A benchtop robot's electrics lie in an open base, and two identical lids, on either side of a central guide module, must close it from above and come out rearward by hand. Measured from the back face of the rear panel and the tops of three cross bars, each lid covers 50 to 244.7 mm from the machine's middle and runs forward to a front profile 596.5 mm away; the bars are 30 mm wide and 185 mm apart, the first one 76.7 mm behind the lid's front, and the module's underside hangs 2 mm above them, over the inner 7.5 mm, while a side ledge level with them carries the outer 2.7 mm. The rear panel offers M4 threads 80 mm either side of the lid's middle, 9 mm below the bar tops, and between them a notch, down to 14 mm below the bar tops, that clears the lid's own earth stud; a hand leans with 50 N, glue drips on it; 600 a year.

The 2 mm slot under the guide module sets the thickness: 1.5 mm steel leaves 0.5 mm to slide in, less the paint on both faces. The sheet lies flat on the cross bars and needs no screws on top, so it can be drawn straight out.

It is weakest at the front, where it reaches 76.7 mm past the first bar. There 50 N bends it by FL³/3EI, about 0.7 mm across the full width, and more where it lifts off the bars behind; it springs back.

One bend at the rear makes a flange 16 mm high that hangs over the rear panel. Two 4.5 mm holes, 160 mm apart, take its screws, and a third between them takes the earth stud, whose seat is masked from the powder coat. The outline is laser-cut. Hands hold the long edges whenever the sheet comes out, so they are broken by 0.3 mm while it is still flat.

The model, in build123d:

```python
"""Deck: one lid. Its origin is on its top face, 1.5 mm above the tops of the cross bars, midway across the lid and at the back face of the rear panel; y points to the rear, z up."""

import math
from build123d import *

BASE_W = 540
SIDE_L = 594.5
SIDE_W = 25
PANEL_T = 2  # the rear panel's thickness
PANEL_W, PANEL_L = BASE_W - 2 * SIDE_W - 0.6, SIDE_L - 0.6
DECK_T, DECK_IN, DECK_FLANGE, DECK_SCREWS, DECK_SCREW_DOWN = 1.5, 50, 16, 160, 10.5  # each lid reaches under the guide module, and slides out to the rear
DECK_W = PANEL_W / 2 - DECK_IN
CLEAR = {2.5: 2.9, 3: 3.4, 4: 4.5, 5: 5.5, 6: 6.6}
EDGE_BREAK = 0.3
BACK = (0, 1, 0)
ADD, CUT = Mode.ADD, Mode.SUBTRACT
HANGING = (Align.CENTER, Align.CENTER, Align.MAX)


def seat(point, up, across=None):
    """The place of a screw's head, of a hole's mouth or of a panel fitting."""
    return Location(Plane(origin=point, x_dir=across, z_dir=up))


def seats(points, up, frame=Location(), across=None):
    return [frame * seat(point, up, across) for point in points]


def half(size):
    return -size / 2, size / 2


def drill(points, up, d, depth):
    with Locations(*seats(points, up)):
        Cylinder(d / 2, depth, align=HANGING, mode=CUT)


def outline(*corners, mode=ADD):
    """A polygon in the open sketch; a corner (x, y, r) is rounded."""
    face = Face(Wire.make_polygon([corner[:2] for corner in corners]))
    for x, y, *radius in corners:
        if radius and radius[0] > 0:
            face = face.fillet_2d(radius[0], [face.vertices().sort_by_distance((x, y, 0))[0]])
    add(face if face.normal_at().Z > 0 else -face, mode=mode)


def wall(t, *corners):
    """A wall or bent sheet of thickness t, to the left of the line through the corners (x, y, radius on that line)."""
    points = [Vector(*corner[:2]) for corner in corners]
    ways = [(b - a).normalized() for a, b in zip(points, points[1:])]
    other = []
    for corner, point, a, b in zip(corners, points, ways[:1] + ways, ways + ways[-1:]):
        moved = point + Vector(-a.Y - b.Y, a.X + b.X) * (t / (1 + a.dot(b)))
        other.append((moved.X, moved.Y, *[r - math.copysign(t, a.cross(b).Z) for r in corner[2:]]))
    outline(*corners, *reversed(other))


def rim(sheet, t):
    """The cut edges of a bent sheet without holes, on both its sides. On sheets too large for the tumbler they are brushed by hand."""
    cuts = [face for face in sheet.faces() if any(abs(edge.length - t) < 0.001 for edge in face.edges())]
    return [edge for face in cuts for edge in face.edges() if abs(edge.length - t) > 0.001]


brushed = True

with BuildPart() as deck:
    with BuildSketch(Plane.YZ):
        wall(DECK_T, (DECK_T, -DECK_FLANGE), (DECK_T, 0, 2 * DECK_T), (-PANEL_L - PANEL_T, 0))
    extrude(amount=DECK_W / 2, both=True)
    if brushed:
        chamfer(rim(deck, DECK_T), EDGE_BREAK)
    drill([(x, DECK_T, -DECK_SCREW_DOWN) for x in (0, *half(DECK_SCREWS))], BACK, CLEAR[4], DECK_T)  # the middle one is for its earth stud

result = deck.part
```
